- Upper half of a network plug; carries its contents and latches in its cage.
- Datum: x from nose to cable, y from centre, z from underside (mm). Outside 18.35 wide, top z 8.5, length 72.4.
- Cage: roof stop x 4.2, 10.6 wide, 1.2 deep; side flaps lock at x 33.8. Host connector: below z 6 to x 7.3.
- Lower half: meets at z 3.25; nose tongues x 10.9–12.2, beyond y ±8.3, undersides z 1.9–1.7, need holding up; behind them, equally far out, its walls rise to z 4.25 as far as x 28; from x 28.2 to 56 a lip rises as high inside this part, out to y ±6.5, narrowing over x 42.8–46.5 to ±4.6. Dowel hole 1.65, x 57.6, y 6.6. M2 screws, x 61.5, y ±6.4, end at z 6.5.
- Card: 16.4 x 1, top z 3.25, x 1.7–26; edge notches 2 x 1 at x 16 (−y) and 18.5 (+y). Takes 60 N rearward.
- Side strips: y 8.7–9.1 (7.7–8.1 at flaps), z 1.3–7.2, slide 2 rearward. Keepers x 35.4–38.4 reach up to z 7.75; tips start at x 29.4, z 3.4–5.1; fingers x 47–47.4, z 3.45–5.05, reach in to y ±5.7 and push the springs; ears x 66–69.4 rise past the roof.
- Springs: 1.8 x 8, from x 47.4, y ±6.5, z 4.25.
- Cable axis z 3.25: braid wrap on a ferrule 7.1, x 58–62.9, to be pinched; flange 8.2, x 63.4–63.9; collar 12 x 8.2, x 65–70.8. Tug 125 N.
- 100,000 yearly.

The piece needs solid latch shoulders, open side channels and many small seats, 100,000 times a year. That points to zinc die casting with two side slides, then drilling, tapping and nickel plating.

The roof is 0.9 thick and the core has 2° of draft. Each shoulder at x 33.8 stands 1.15 above its pocket floor, and a bevel ahead of it lets a lifted flap ride out. The roof recess is 10.8 x 1.5, a little larger than the cage's stop needs.

No screw fits beside the card at the nose, so wedge-shaped hooks in the cheeks hold the lower half's tongues. Two pegs bear on the front flanks of the card's notches. 60 N shears their roots, 3.2 mm², at 19 MPa, and presses on 0.86 mm² of flat flank at 70 MPa; die-cast zinc yields near 220 and FR4 bears over 200 on edge. Small crush ribs behind them take up the play.

The spring pockets are 2 high, and their slots' front faces also stop the sliding strips. The M2 threads engage for 3.25. A 1.5 dowel locates the lower half at the rear.

The model, in FreeCAD:

```python
"""Base shell."""

import FreeCAD as App
import Part
from FreeCAD import Vector
from math import cos, radians, tan

WIDTH, HEIGHT, LENGTH = 18.35, 8.5, 72.4
SIDE, MID = WIDTH / 2, HEIGHT / 2
BELLY, EDGE_R = 1.6, 0.3
STOP_X, STOP_WIDTH, STOP_DEPTH = 4.2, 10.8, 1.5  # recess for the cage's stop tab
LATCH_X = STOP_X + 29.6  # shoulders for the cage's flaps
SHOULDER_BEVEL = (1.5, 0.4)  # long and deep: a lifted flap rides up it
HOOD_Z, NOSE_X, CHEEK_Y, LEAD_IN = 6, 7.3, 8.3, 0.5  # open below the hood for the host's connector
HOOK_X, HOOK_Z, HOOK_DEPTH, HOOK_GAP = 12, 1.7, 1.3, 0.2  # nose hooks
HOOK_ANGLE = 8
LAP, LAP_PLAY, LAP_X = 1, 0.1, 28  # beside the card the cover's walls lap the seam from outside
DOWEL = (57.6, 6.6)
DOWEL_D = 1.5
DOWEL_LENGTH = 1.2
ROOM = [(26.8, 7.2), (28, 6.6), (42.8, 6.6), (46.5, 4.7), (57, 4.7), (58.5, 3.9)]  # x and half width inside
WALL, FRONT_WALL, CORNER_R, ROOT_R, SEAT_PLAY = 0.9, 1.2, 1, 0.4, 0.05
CORE_DRAFT, END_DRAFT = 2, 0.15  # degrees inside, mm on the ends
RELIEF_Y, RELIEF_DEPTH = 7, 0.5  # the front walls clear the card's tracks
SCREW_X = 61.5
SCREW_PITCH = 12.8
SCREW_D = 2
SCREWS = [(SCREW_X, s * SCREW_PITCH / 2) for s in (1, -1)]
CARD_WIDTH = 16.4
CARD_THICK = 1
CARD_Z = 2.25
CARD_PLAY = 0.2
SEAM = CARD_Z + CARD_THICK
NOTCHES = [(16, -1), (18.5, 1)]  # x and side: staggered, so the card fits one way up
NOTCH_LENGTH, NOTCH_DEPTH, NOTCH_R = 2, 1, 0.5
PIP_Y = 7.8
PIP_R = (0.35, 0.1)
CRUSH = 0.1
STRIP = 0.4
STROKE, SLIDE_PLAY, GUIDE_PLAY = 2, 0.15, 0.1
ARM_Y, ARM_Z = SIDE - 0.05, (1.3, 7.2)  # outer face; lower and upper edge
CHANNEL_Y = ARM_Y - STRIP - SLIDE_PLAY
BRIDGE_X = (66, 69.4)
EAR_GAP = 0.5
ARM_X, JOG_X, JOG, JOG_ANGLE = 35.4, 42.4, 1, 30  # the arm dips under the cage's flap
KEEPER_X, KEEPER_HEIGHT = 38.4, 0.55  # from ARM_X to here both edges run behind lips of the shells
TIP_X = 29.4
TIP_GAP = 0.4
POCKET_Y = ARM_Y - JOG - STRIP - GUIDE_PLAY  # its floor backs the ramp
GROOVE_X = (ARM_X - TIP_GAP, KEEPER_X + STROKE + TIP_GAP)  # for the keepers
GROOVE_Z = (ARM_Z[0] - KEEPER_HEIGHT - GUIDE_PLAY, ARM_Z[1] + KEEPER_HEIGHT + GUIDE_PLAY)
PUSHER_X = 47.4
WINDOW_X = (44, 49.4)
SPRING_D = 1.8
SPRING_FITTED = 8
SPRING_Y = 6.5
FERRULE_X = (58.3, 63.9)
FERRULE_D = 6.5
FLANGE_D = 8.2
FLANGE_GROOVE = 1
WRAP_THICK = 0.3  # braid folded back over the ferrule, under copper foil
WRAP_D = FERRULE_D + 2 * WRAP_THICK
BITE_X, BITE_WIDTH, BITE = (59.5, 61.7), 0.8, 0.1  # ribs that pinch the braid on the ferrule
SEAM_RELIEF = (3, 1.6)  # y and height where the cradle begins to open toward the seam
COLLAR_X, COLLAR_WIDTH, COLLAR_HEIGHT, SLEEVE_D = (65, 70.8), 12, 8.2, 8


def cut_box(part, x, y, z):
    """Takes the box between the limits x, y and z out of the part."""
    size = [abs(b - a) for a, b in (x, y, z)]
    return part.cut(Part.makeBox(*size, Vector(min(x), min(y), min(z))))


def prism(points, along):
    """The solid that a closed outline sweeps along a vector."""
    return Part.Face(Part.makePolygon(points + points[:1])).extrude(along)


def mirrored(part):
    """The part's twin on the other side of the x axis."""
    return part.mirror(Vector(0, 0, 0), Vector(0, 1, 0))


def both_sides(points):
    """An outline that is symmetric about the x axis, from one half."""
    return [(x, -y) for x, y in points] + points[::-1]


def cable_cylinder(start, end, radius):
    """A cylinder about the cable's axis, from x = start to x = end."""
    return Part.makeCylinder(radius, end - start, Vector(end, 0, SEAM), Vector(-1, 0, 0))


def hook_z(x):
    """The height of the wedge on the base's hooks."""
    return HOOK_Z + (HOOK_X - x) * tan(radians(HOOK_ANGLE))


def hook_notch():
    """x and z round what the base's sides give up to the cover's hooks and outer lap."""
    root, end = HOOK_X - HOOK_DEPTH, LAP_X + HOOK_GAP
    return [(HOOK_X, -BELLY), (end, -BELLY), (end, SEAM + LAP), (root, SEAM + LAP), (root, hook_z(root)), (HOOK_X, HOOK_Z)]


def shell_blank():
    """The outside of both shells as one, without the belly, with the slider's channels and the seats of the cable."""
    pocket_end, (bevel_x, bevel_y) = JOG_X + STROKE + STRIP, SHOULDER_BEVEL
    (cradle_x, cradle_y), (relief_y, relief_z) = ROOM[-1], SEAM_RELIEF
    blank = Part.makeBox(LENGTH, WIDTH, HEIGHT, Vector(0, -SIDE, 0))
    long_edges = [
        e for e in blank.Edges
        if abs(e.CenterOfMass.y) > CHEEK_Y and 1 < e.CenterOfMass.x < LENGTH - 1
    ]
    blank = blank.makeFillet(EDGE_R, long_edges)
    ends = [  # the hood with its lead-in, and draft on both ends
        [(0, 0), (NOSE_X + END_DRAFT + LEAD_IN, 0), (NOSE_X + END_DRAFT, LEAD_IN), (NOSE_X, HOOD_Z), (0, HOOD_Z)],
        [(0, HEIGHT - LEAD_IN), (2 * LEAD_IN, HEIGHT), (0, HEIGHT)],
        [(LENGTH, EDGE_R - BELLY), (LENGTH, HEIGHT - STOP_DEPTH), (LENGTH - END_DRAFT, SEAM)],
    ]
    for outline in ends:
        blank = blank.cut(prism([Vector(x, -WIDTH, z) for x, z in outline], Vector(0, 2 * WIDTH, 0)))
    channel = [  # channels and latch pockets
        (LATCH_X, POCKET_Y), (pocket_end - JOG / tan(radians(JOG_ANGLE)), POCKET_Y), (pocket_end, CHANNEL_Y),
        (LENGTH, CHANNEL_Y), (LENGTH, SIDE), (LATCH_X - bevel_x, SIDE), (LATCH_X, SIDE - bevel_y),
    ]
    channel = prism(
        [Vector(x, y, ARM_Z[0] - SLIDE_PLAY) for x, y in channel],
        Vector(0, 0, ARM_Z[1] - ARM_Z[0] + 2 * SLIDE_PLAY),
    )
    blank = blank.cut(channel).cut(mirrored(channel))
    for s in (1, -1):  # grooves for the arms' keepers
        blank = cut_box(blank, GROOVE_X, (s * POCKET_Y, s * (POCKET_Y + STRIP + 2 * GUIDE_PLAY)), GROOVE_Z)
    # the cradle clears the ground wrap
    blank = blank.cut(cable_cylinder(cradle_x - 1, COLLAR_X[0] + 1, WRAP_D / 2 + SEAT_PLAY))
    for x in BITE_X:  # its ribs
        start, end = x - BITE_WIDTH / 2, x + BITE_WIDTH / 2
        rib = cable_cylinder(start, end, WRAP_D / 2 + 2 * SEAT_PLAY)
        blank = blank.fuse(rib.cut(cable_cylinder(start, end, WRAP_D / 2 - BITE)))
    lead_in = [  # a lead-in keeps the foil out of the seam
        (cradle_y, 0), (relief_y, relief_z), (-relief_y, relief_z),
        (-cradle_y, 0), (-relief_y, -relief_z), (relief_y, -relief_z),
    ]
    lead_in = prism(
        [Vector(cradle_x - 1, y, SEAM + z) for y, z in lead_in],
        Vector(FERRULE_X[1] - cradle_x + 1, 0, 0),
    )
    # groove for the ferrule's flange
    flange_end = FERRULE_X[1] + SEAT_PLAY
    flange = cable_cylinder(flange_end - FLANGE_GROOVE, flange_end, FLANGE_D / 2 + SEAT_PLAY)
    # cable inlet
    inlet = cable_cylinder(sum(COLLAR_X) / 2, LENGTH, SLEEVE_D / 2 + SEAT_PLAY)
    return blank.cut(lead_in).cut(flange).cut(inlet)


def round_outline(points, z, inset):
    """A counterclockwise outline at height z, its corners rounded, then moved inward by the inset."""
    points = [Vector(x, y, z) for x, y in points]
    up = Vector(0, 0, 1)
    arcs = []
    for before, corner, after in zip(points[-1:] + points[:-1], points, points[1:] + points[:1]):
        u, v = (corner - before).normalize(), (after - corner).normalize()
        to_center = (v - u).normalize()
        center = corner + to_center * (CORNER_R / cos(u.getAngle(v) / 2))
        bend = 1 if u.cross(v).z > 0 else -1  # -1 where the outline turns outward
        r = CORNER_R - bend * inset
        arcs.append((center - up.cross(u) * (bend * r), center - to_center * r, center - up.cross(v) * (bend * r)))
    edges = []
    for arc, following in zip(arcs, arcs[1:] + arcs[:1]):
        edges.append(Part.Arc(*arc).toShape())
        edges.append(Part.LineSegment(arc[2], following[0]).toShape())
    return Part.Wire(edges)


def core(points, mouth, floor):
    """A drafted core with round corners, from one height to the other."""
    inset = (floor - mouth) * tan(radians(CORE_DRAFT))
    solid = Part.makeLoft([round_outline(points, mouth, 0), round_outline(points, floor, inset)], True, True)
    return solid.makeFillet(ROOT_R, [e for e in solid.Edges if e.BoundBox.ZMin > floor - 0.01])


def room_outline():
    """The room for card and pairs, seen from above."""
    return both_sides([(NOSE_X + FRONT_WALL, ROOM[0][1]), *ROOM])


def shell_rooms(mouth, floor):
    """What the die's core takes out of a shell: the room from one height to the other, and the collar's pocket."""
    room = core(room_outline(), mouth, floor)
    collar_y = COLLAR_WIDTH / 2 + SEAT_PLAY
    collar = both_sides([(COLLAR_X[0] - SEAT_PLAY, collar_y), (COLLAR_X[1] + SEAT_PLAY, collar_y)])
    pocket = core(collar, SEAM, SEAM + COLLAR_HEIGHT / 2 + SEAT_PLAY)
    return [room, pocket]


cheek, slot_z = CHEEK_Y + LAP_PLAY, (SEAM, 2 * MID - SEAM)
spring_y = [SPRING_Y + s * (SPRING_D / 2 + GUIDE_PLAY) for s in (-1, 1)]

shell = cut_box(shell_blank(), (HOOK_X, LENGTH), (-SIDE, SIDE), (-BELLY, SEAM))
shell = shell.cut(  # between the cheeks
    prism(
        [
            Vector(0, -cheek - SEAT_PLAY, 0), Vector(0, cheek + SEAT_PLAY, 0),
            Vector(0, cheek, SEAM), Vector(0, -cheek, SEAM),
        ],
        Vector(HOOK_X, 0, 0),
    )
)
for room in shell_rooms(SEAM, HEIGHT - WALL):
    shell = shell.cut(room)
shell = cut_box(shell, (0, HOOK_X), (-RELIEF_Y, RELIEF_Y), (SEAM, SEAM + RELIEF_DEPTH))
shell = cut_box(shell, (0, STOP_X), (-STOP_WIDTH / 2, STOP_WIDTH / 2), (HEIGHT - STOP_DEPTH, HEIGHT))
corner = prism(  # lead-in at the nose's corners
    [Vector(0, SIDE - LEAD_IN, 0), Vector(2 * LEAD_IN, SIDE, 0), Vector(0, SIDE, 0)],
    Vector(0, 0, HEIGHT),
)
shell = shell.cut(corner).cut(mirrored(corner))
for x, s in NOTCHES:  # pegs, against the front flanks of the card's notches
    depth, height = NOTCH_DEPTH - SEAT_PLAY, CARD_THICK - SEAT_PLAY
    peg = Part.makeBox(
        NOTCH_LENGTH - CARD_PLAY, 2 * depth, height,
        Vector(x - NOTCH_LENGTH / 2, s * CARD_WIDTH / 2 - depth, SEAM - height),
    )
    shell = shell.fuse(peg.makeFillet(NOTCH_R, [e for e in peg.Edges if e.BoundBox.ZLength > height / 2]))
for x, s in NOTCHES:  # and crush ribs behind them
    height = CARD_THICK - CARD_PLAY
    foot = Vector(x + NOTCH_LENGTH / 2 + CRUSH - PIP_R[0], s * PIP_Y, SEAM - height)
    shell = shell.fuse(Part.makeCone(PIP_R[1], PIP_R[0], height, foot, Vector(0, 0, 1)))
for s in (1, -1):
    shell = shell.cut(
        prism([Vector(x, s * (CHEEK_Y - LAP_PLAY), z) for x, z in hook_notch()], Vector(0, s * SIDE, 0))
    )
    shell = cut_box(shell, (TIP_X - TIP_GAP, LATCH_X), (s * POCKET_Y, s * SIDE), slot_z)  # notch for the arm's tip
    shell = cut_box(shell, (PUSHER_X, PUSHER_X + SPRING_FITTED), [s * y for y in spring_y], slot_z)  # spring pocket
    # the finger's slot; its front stops the slider
    shell = cut_box(shell, (PUSHER_X - STRIP, WINDOW_X[1] + STROKE), (s * spring_y[0], s * SIDE), slot_z)
    # room for the slider's ear
    shell = cut_box(shell, (BRIDGE_X[0] - EAR_GAP, LENGTH), (s * CHANNEL_Y, s * SIDE), (SEAM, HEIGHT))
dowel_tip_r = DOWEL_D / 2 - DOWEL_LENGTH * tan(radians(2 * CORE_DRAFT))
shell = shell.fuse(Part.makeCone(DOWEL_D / 2, dowel_tip_r, DOWEL_LENGTH, Vector(*DOWEL, SEAM), Vector(0, 0, -1)))
for x, y in SCREWS:
    shell = shell.cut(Part.makeCylinder(SCREW_D / 2, HEIGHT, Vector(x, y, 0)))

result = shell.removeSplitter()
Part.show(result)
```
